Rain must not reach a drone's electronics through the opening where a battery plugs in. Datum: y outward from the aircraft's middle plane, z up from the main plate, x from the battery's middle.

The shell's opening is 64 mm wide, with its inner edge at y 52.5 and 9 mm corners there. It runs out over the canopy's side down to the plate. The canopy is 114 mm high at the inner edge and meets the plate at about y 94.

A metal tongue, 56 mm wide, comes in through the opening and carries the socket; its underside is at z 74.9, and its wall stands at y 94.9. A post of 7.9 mm rises from the plate at x 0, y 66.5. Two 6.5 mm leads at x ±10 and one of 2.5 mm at x 0 go down at y 81.

400 a year, outdoors.

The leads have to go down while the water goes out, so the part is a basin under the socket, open on its outboard side. EPDM stands weather and stretches over the post. It is pressed in a mould, because basin and apron together can't be cut from sheet.

The floor lies at z 60.5, which leaves 14 mm under the metal tongue for screws and leads. Walls are 2.4 mm thick and rise at the back and sides to follow the canopy. The outline is 0.6 mm larger than the opening on each side, which keeps the rubber against the shell's edge: over this width moulded rubber varies by about 0.5 mm and the trimmed opening by about 0.3 mm, together 0.4 mm a side, so 0.2 mm of squeeze is left at worst. With an outline only 0.1 mm larger, a gap of 0.3 mm a side could let rain in. The rim is wetted with soapy water and eased in as the shell comes down over it. Pressed in by the shell, each wall keeps 1.6 mm to the tongue.

Outboard, the floor runs out over an apron that hangs down to the plate and closes the lower part of the opening. It ends at y 93.5, inside the metal wall. The post's hole is 7.5 mm, so it grips. The holes for the leads grip too: they are 5.5 mm for the leads of 6.5 mm, and 2 mm for the one of 2.5 mm. Holes that match the leads' diameters wouldn't grip, and water that stands on the level floor could run down the leads to the electronics.

CAD program (CadQuery, mm):

```python
"""Bay boot. The right boot, with x = 0 at the battery's middle. Here z counts from the ground, and the main plate's top lies at 141."""

import cadquery as cq

MAIN_TOP = 141
FEED_PITCH = 20
BOOT_FEED_HOLE, BOOT_SIGNAL_HOLE = 5.5, 2       # they grip leads of 6.5 and 2.5
PACK_Y = 133
PLUG_AT = -52
SHELF_POST_Y = 66.5
BAY, BAY_Y, BAY_R = 64, 52.5, 9                 # the cut for a battery's socket
BOOT_WALL, BOOT_GRIP, BOOT_POST_HOLE, BOOT_Z, BOOT_FRONT, BOOT_APRON = 2.4, 0.6, 7.5, 201.5, 93.5, 80
BOOT_RIM = [(BAY_Y - BOOT_GRIP, 255), (60, 253), (70, 246), (73, 241.5), (80, 234), (BOOT_FRONT, BOOT_Z + 1)]       # y, z

half, under, back = BAY / 2 + BOOT_GRIP, BOOT_Z - BOOT_WALL, BAY_Y - BOOT_GRIP


def plan(inset, z, height):
    return (
        cq.Workplane("XY", origin=(0, back + BAY, z))
        .rect(2 * (half - inset), 2 * (BAY - inset))
        .extrude(height)
        .edges("|Z")
        .fillet(BAY_R + BOOT_GRIP - inset)
    )


apron_room = (
    cq.Workplane("XY", origin=(0, 0, MAIN_TOP))
    .rect(2 * (half - BOOT_WALL), 2 * (BOOT_FRONT - BOOT_WALL))
    .extrude(under - MAIN_TOP)
)

holes = (
    cq.Workplane("XY", origin=(0, 0, under))
    .pushPoints([(-FEED_PITCH / 2, PACK_Y + PLUG_AT), (FEED_PITCH / 2, PACK_Y + PLUG_AT)])
    .circle(BOOT_FEED_HOLE / 2)
    .extrude(BOOT_WALL)
    .pushPoints([(0, PACK_Y + PLUG_AT)])
    .circle(BOOT_SIGNAL_HOLE / 2)
    .extrude(BOOT_WALL)
    .pushPoints([(0, SHELF_POST_Y)])
    .circle(BOOT_POST_HOLE / 2)
    .extrude(BOOT_WALL)
)

result = (
    cq.Workplane("YZ")
    .polyline([*BOOT_RIM, (BOOT_FRONT, MAIN_TOP), (BOOT_APRON, MAIN_TOP), (BOOT_APRON, under), (back, under)])
    .close()
    .extrude(half, both=True)
    .intersect(plan(0, MAIN_TOP, BOOT_Z))
    .cut(plan(BOOT_WALL, BOOT_Z, BAY))
    .cut(apron_room)
    .cut(holes)
)
```
